Turning this knob sets a pipette's volume, and pressing it runs the pipette. It is worked by gloved fingers of either hand.

It sits on an encoder shaft of Ø3.5 with a flat 1 mm from the axis. Around the shaft is a larger wheel that turns separately, with a round recess for the knob. Take heights from the floor of that recess. The recess is Ø13.2, its rim is at 2.5 mm and the shaft ends at 7.4. The shaft's flat starts at 0.7 and runs to its end. The gap between knob and wheel should not show the shaft.

The shaft clicks every 18° at 8 N mm and moves down 0.5 mm at 4 N. The knob must not touch the wheel when pressed. Someone will lean on it, so allow 45 N straight down. It has to stay on without play and is only wiped. Plan for 20,000 a year.

Both jobs go through one shaft, so the knob has to sit on it without play in turning or pressing. It is an ABS moulding with a D-shaped bore 6.2 mm deep. Two crush ribs, each 0.15 mm tight, press the shaft against its flat and take up the moulding's tolerance. They start 1.9 mm inside the bore, so the shaft is already guided when it meets them.

The shaft's end bears on the bottom of the bore, under 2 mm of plastic. A 45 N push gives 45 / 8.1 mm² = 5.6 MPa there.

The foot is Ø12.4, which leaves 0.4 mm all round in the recess. It stands 1.2 mm above the floor, so 0.7 mm remains when pressed. The foot stays below the wheel's rim and hides the shaft.

The knob narrows to Ø9.4 at the top. Eight flutes give gloves a grip; they run out above the foot and open upward, so the cavity needs no slides. A ring-shaped hollow from below, 3.6 mm deep, thins the lower part to walls of 1.1 to 1.3 mm, or 2 mm behind the bore's flat. Above it the plastic round the bore is still about 3.5 mm thick, and up to 4.5 mm behind the flat, so the moulder has to pack and cool for 4.5 mm, or the outside may sink there.

The model, in build123d:

```python
"""Parameter knob.

Z = 0 is the knob's foot, 1.2 above the floor of the wheel's recess.
KNOB_Z and INNER_SHAFT_TOP count from a plane 10.1 below that floor.
"""

from build123d import *

UP = (Align.CENTER, Align.CENTER, Align.MIN)
DOWN = (Align.CENTER, Align.CENTER, Align.MAX)
INNER_SHAFT_D, INNER_FLAT, INNER_SHAFT_TOP = 3.5, 1, 17.5
BORE_PLAY = 0.1
RIB_GRIP = 0.15
RIB_D = 0.45
KNOB_Z, KNOB_H, KNOB_D, KNOB_TOP_D, KNOB_FLUTES = 11.3, 8.2, 12.4, 9.4, 8


def turned(*outline):
    """An outline of (radius, z), revolved about Z."""
    with BuildPart() as part:
        with BuildSketch(Plane.XZ):
            with BuildLine():
                Polyline(*outline, close=True)
            make_face()
        revolve(axis=Axis.Z)
    return part.part


def flatted(d, flat, z0, z1):
    """A shaft with a flat, or its bore."""
    with BuildPart() as part:
        with BuildSketch(Plane.XY.offset(z0)):
            Circle(d / 2)
            with Locations((0, flat + d / 2)):
                Rectangle(d, d, mode=Mode.SUBTRACT)
        extrude(amount=z1 - z0)
    return part.part


def ribbed_bore(d, flat, deep):
    """A knob's bore: two crush ribs press the shaft against the flat."""
    with BuildPart() as part:
        add(flatted(d + BORE_PLAY, flat, 0, deep))
        with Locations((0, 0, deep)), PolarLocations((d + RIB_D) / 2 - RIB_GRIP, 2, start_angle=-135, angular_range=180):
            Cylinder(RIB_D / 2, 0.7 * deep, align=DOWN, mode=Mode.SUBTRACT)
    return part.part


r, top = KNOB_D / 2, KNOB_TOP_D / 2
with BuildPart() as knob:
    add(turned((0, 0), (2.9, 0), (3, 3.6), (r - 2, 3.6), (r - 1.3, 0), (r, 0), (top, KNOB_H), (0, KNOB_H)))
    fillet(knob.edges().group_by(Axis.Z)[-1], 1.6)
    with PolarLocations(0, KNOB_FLUTES, start_angle=20):
        with Locations(Pos(r + 0.65, 0, 1) * Rot(0, -15, 0)):
            Cylinder(0.8, KNOB_H + 2, align=UP, mode=Mode.SUBTRACT)
    add(ribbed_bore(INNER_SHAFT_D, INNER_FLAT, INNER_SHAFT_TOP - KNOB_Z), mode=Mode.SUBTRACT)

result = knob.part
```
